A slim linear actuator has a body of several housings in a row. This one surrounds the planetary reducer and part of the driver board. Datum: the reducer's axis and the front joint.

- The neighbours' joint faces lie at 0 and 8.5 mm.
- Shared outline: 10.8 x 13.2 mm, underside 5.4 mm below the axis; each corner takes 2.2 x 3.2 mm in arcs of R1.7 and R4.2.
- The front neighbour has a rebate 0.7 mm deep inside a 0.4 mm wall. The rear one has a tongue 0.6 mm long, 0.42 mm inside the outline.
- Reducer: 8.5 mm across, not to be touched.
- Board: 7.2 mm wide, 0.9 mm thick with its film, underside 4.75 mm above the axis, slid in from the rear. Its chips need 1 mm above it, and thin wires pass below.
- Four M1.2 tie screws run through, 3.30 mm beside and 3.79 mm above and below the axis.
- Thrust: 100 N either way.
- 1,500 a year, indoors.

Reducer, board and screws all run straight through, so one inner section serves the whole length. I mill the outside, bore and joints from 6061-T6 and broach the rest.

The 8.8 mm bore leaves 0.15 mm round the reducer and 1 mm of wall at the sides. The tie screws lie 5.03 mm from the axis, where 1.3 mm holes would just break into the bore. I make them open slots instead, which the broach can cut.

Above the bore, a 6 mm throat lets the wires pass and leaves a ledge under each edge of the board. The grooves are 7.4 mm wide and 1.05 mm high, so the board slides with 0.1 mm a side. The channel above gives the chips 1.15 mm.

A 0.6 mm tongue at the front and a 0.7 mm rebate at the rear centre the housing and stop it turning, with 0.02 mm a side.

CAD program (build123d, mm):

```python
"""Gear housing. Its z runs along the reducer's axis, from the front joint toward the rear, and its y is up."""

import math
from build123d import *

PLAY = 0.04  # of a tongue in its rebate, both sides together, off the tongue
LEAD_IN, FINE_LEAD = 0.3, 0.15  # lead-in chamfers: round the tongue, and the fine one at the bore's mouth
AXIS_H = 5.4  # axis above the underside
BODY_W, BODY_H = 10.8, 13.2
CORNER_W, CORNER_H = 2.2, 3.2  # each corner of the body is two tangent arcs
CORNER_R, FLANK_R = 1.7, 4.2
GEAR_L = 8.5
SEAM = 0.1  # broken edges where two housings meet
TIE_CIRCLE, TIE_ANGLE = 10.05, 49
TIE_HOLE = 1.3
TIES = [(TIE_CIRCLE / 2 * math.cos(a), TIE_CIRCLE / 2 * math.sin(a))
        for a in map(math.radians, (TIE_ANGLE, 180 - TIE_ANGLE, 180 + TIE_ANGLE, -TIE_ANGLE))]
REBATE_WALL, REBATE_DEEP, TONGUE_L = 0.4, 0.7, 0.6  # a tongue in a rebate centres and clocks each housing on the next
DRIVE_D = 8.8  # the reducer hangs clear in this bore
THROAT_W, LEDGE_UP = 6, 4.75  # board channel
GUIDE_W = 7.4
GUIDE_UP = 5.8
CHANNEL_W, CHANNEL_UP = 6.6, 6.8
BASE = (Align.CENTER, Align.CENTER, Align.MIN)


def body_corner(inset=0):
    """The body's upper right corner about the middle of its section: top end, junction of the two arcs, side end."""
    x, y = BODY_W / 2, BODY_H / 2
    small, large = Vector(x - CORNER_W, y - CORNER_R), Vector(x - FLANK_R, y - CORNER_H)
    junction = small + (small - large).normalized() * (CORNER_R - inset)
    return (small.X, y - inset), (junction.X, junction.Y), (x - inset, large.Y)


def body_section(inset=0):
    top, junction, side = body_corner(inset)
    with BuildSketch() as section:
        with BuildLine():
            Line((0, top[1]), top)
            RadiusArc(top, junction, CORNER_R - inset)
            RadiusArc(junction, side, FLANK_R - inset)
            Line(side, (side[0], 0))
            mirror(about=Plane.XZ)
            mirror(about=Plane.YZ)
        make_face()
    return Pos(0, BODY_H / 2 - AXIS_H) * section.sketch


def channel_outline():
    """The board channel above the drive's bore, with a groove for each edge of the board."""
    right = [(THROAT_W / 2, 0), (THROAT_W / 2, LEDGE_UP), (GUIDE_W / 2, LEDGE_UP), (GUIDE_W / 2, GUIDE_UP),
             (CHANNEL_W / 2, GUIDE_UP), (CHANNEL_W / 2, CHANNEL_UP)]
    return right + [(-x, y) for x, y in reversed(right)]


def drive_room():
    """The drive's bore, the board channel and four open slots for the tie screws."""
    with BuildSketch() as section:
        Circle(DRIVE_D / 2)
        Polygon(*channel_outline(), align=None)
        for x, y in TIES:
            SlotCenterPoint((x / 2, y / 2), (x, y), TIE_HOLE)
    return section.sketch


def tongue_section():
    return body_section(REBATE_WALL + PLAY / 2)


def lead_in(d, size):
    """The chamfer at the mouth of a bore that goes from z = 0 toward +z."""
    with BuildPart(mode=Mode.PRIVATE) as mouth:
        Cone(d / 2 + size, d / 2 - size, 2 * size, align=BASE)
    return mouth.part


def tongue():
    """The tongue on a housing's face at z = 0, toward -z."""
    with BuildPart(mode=Mode.PRIVATE) as spigot:
        extrude(Pos(0, 0, -TONGUE_L) * tongue_section(), TONGUE_L)
        chamfer(spigot.edges().group_by(Axis.Z)[0], LEAD_IN)
    return spigot.part


with BuildPart() as housing:
    extrude(body_section(), GEAR_L)
    chamfer(housing.edges().filter_by(Plane.XY), SEAM)
    add(tongue())
    extrude(Pos(0, 0, GEAR_L - REBATE_DEEP) * body_section(REBATE_WALL), REBATE_DEEP, mode=Mode.SUBTRACT)
    extrude(drive_room(), GEAR_L, both=True, mode=Mode.SUBTRACT)
    add(Pos(0, 0, -TONGUE_L) * lead_in(DRIVE_D, FINE_LEAD), mode=Mode.SUBTRACT)

result = housing.part
```
